Open tubes get spilled. Under the sample probe of a flow cytometer we want a loose tray that holds 60 ml and that the user can lift out, empty and rinse.

Measure from the rear left corner of the bay it lies in. The flat floor is free for 152 mm forward and 118 mm to the right. The probe hangs 53 mm forward and 74 mm to the right. A tube that is being changed passes 11 mm above the floor.

The tray leaves through an opening in front. This reaches from 6 to 142 mm to the right, has lower corners of 12 mm radius, and its sill is 8 mm above the floor.

Spills are cell samples, detergent or dilute bleach, and the tray is wiped with ethanol. The only load is the liquid, about 0.6 N. We make 600 instruments a year with one tray each, and our tooling money covers small injection moulds only.

Height is short here: the tube passes 11 mm above the floor. The tray is therefore 8 mm high, level with the sill, and uses the floor's area instead. Inside, its bottom is 142 x 100 mm and 6.2 mm below the rim, which gives about 142 x 100 x 6.2 = 88 ml before the rounded corners. A spill of 60 ml stands some 4 mm deep, 2 mm below the rim. It runs over when the tray tilts by about 1.5 degrees lengthwise, so most of such a spill must be soaked up with paper towels before the tray is lifted out.

At the rim it measures 148 x 106 mm. That leaves 2 mm at the back of the bay, and it passes the 136 mm opening easily.

It is thermoformed from polypropylene, which stands bleach and ethanol. A form tool for such a shallow shape costs far less than an injection mould of this size. The floor is 1.8 mm thick. The walls are drawn 2.1 mm thick, but the sheet stretches there and they come out thinner than the floor, which is enough for 0.6 N of liquid. They lean out 10 degrees, so the tray comes off the tool. Radii of 12 mm at the corners and 3 mm at the floor keep the sheet from thinning too far and rinse clean.

The part in OpenSCAD (millimetres):

```openscad
// Drip tray. The origin is the middle of its underside, x points forward and y to the right.
// This point lies 76 mm forward and 64 mm to the right of the bay's rear left corner.

$fn = 96;

TRAY_L = 142;
TRAY_W = 100;
TRAY_H = 8;
TRAY_T = 1.8;
CORNER_R = 12;
FLOOR_R = 3;
DRAFT = 10;
eps = 0.01;

// The drip tray's room, grown by so much.
module tray_room(grow, above = 0) {
    h = TRAY_H - TRAY_T + grow + above;
    r = CORNER_R + grow;
    fillet_r = FLOOR_R + grow;
    // Centre of the floor fillet, tangent to the floor and the leaning wall
    fillet_x = r - fillet_r * tan(45 - DRAFT / 2);

    translate([0, 0, TRAY_T - grow])
        hull()
            for (x = [-1, 1], y = [-1, 1])
                translate([x * (TRAY_L / 2 - CORNER_R), y * (TRAY_W / 2 - CORNER_R), 0])
                    rotate_extrude()
                        polygon(concat(
                            [[0, 0]],
                            [for (i = [0:20])
                                let (a = -90 + i * (90 - DRAFT) / 20)
                                [fillet_x + fillet_r * cos(a), fillet_r * (1 + sin(a))]],
                            [[r + h * tan(DRAFT), h], [0, h]]
                        ));
}

// It lies loose under the probe, and lifts out over the sill
difference() {
    tray_room(TRAY_T);
    tray_room(0, above = eps);
}
```
